A hollow steel door needs a filling that ties its two skins together, so that they neither drum nor buckle. Take the middle of the leaf's bottom edge as datum.

- The leaf is 908 wide and 2112 high, and its skins are 42.1 apart inside.
- Channels fill the bottom 20 and the space above 2091.
- A 305 square window opening is centred 1705 up.
- A lock box, 100 high and centred 993 up, reaches from one side edge in to 339 from the middle.
- Two 14 mm tubes cross the leaf 420 from the middle, at 917 and 1069 up.

All edges of the leaf are arc welded after the filling is in, and the paint dries cold. The filling may weigh 1.5 kg at most. Yearly need: 5,000.

At 1.5 kg for some 0.06 m³, only a very light foam will do. Polystyrene of 16 kg/m³ gives 0.061 x 16 = 0.97 kg. It is 42.1 thick, the full space between the skins, so both faces can be glued.

Welding heat sets the outline. The slab is 780 x 1980, which leaves 64 mm at each side and about 45 mm to the channels. That also puts its edge 390 from the middle, clear of the two tubes, so they need no holes.

The window is cut 305 square, the same as the skins. At the lock a notch 110 high and 56 deep leaves 5 mm round the box.

The slab is bought cut to size and routed. Inside corners have a radius of 8, so an ordinary cutter can run round them.

The part in CadQuery (millimetres):

```python
"""Core."""

import cadquery as cq

OPEN_W = 914
OPEN_H = 2134
GAP, UNDERCUT = 3, 19
LEAF_W, LEAF_H = OPEN_W - 2 * GAP, OPEN_H - GAP - UNDERCUT
LEAF_T = 44.5
SKIN_T = 1.2
CORE_T = LEAF_T - 2 * SKIN_T
CORE_W, CORE_H, CORE_R = 780, 1980, 8  # polystyrene foam of 16 kg/m3, kept 45 from the welds
BOX_H = 100
BOX_BACK = 45
BOX_ROOM = 5
LITE_Z = 1724
CUTOUT = 305
LOCK_Z, BACKSET = 1012, 70
LOCK_X = LEAF_W / 2 - BACKSET

lock_box = (
    cq.Workplane("XZ")
    .center(LOCK_X, LOCK_Z - UNDERCUT)
    .rect(2 * (BOX_BACK + BOX_ROOM), BOX_H + 2 * BOX_ROOM)
    .extrude(-CORE_T)
    .edges("|Y")
    .fillet(CORE_R)
)

lite = (
    cq.Workplane("XZ")
    .center(0, LITE_Z - UNDERCUT)
    .rect(CUTOUT, CUTOUT)
    .extrude(-CORE_T)
    .edges("|Y")
    .fillet(CORE_R)
)

result = (
    cq.Workplane("XZ")
    .center(0, LEAF_H / 2)
    .rect(CORE_W, CORE_H)
    .extrude(-CORE_T)
    .cut(lock_box)
    .cut(lite)
)
```
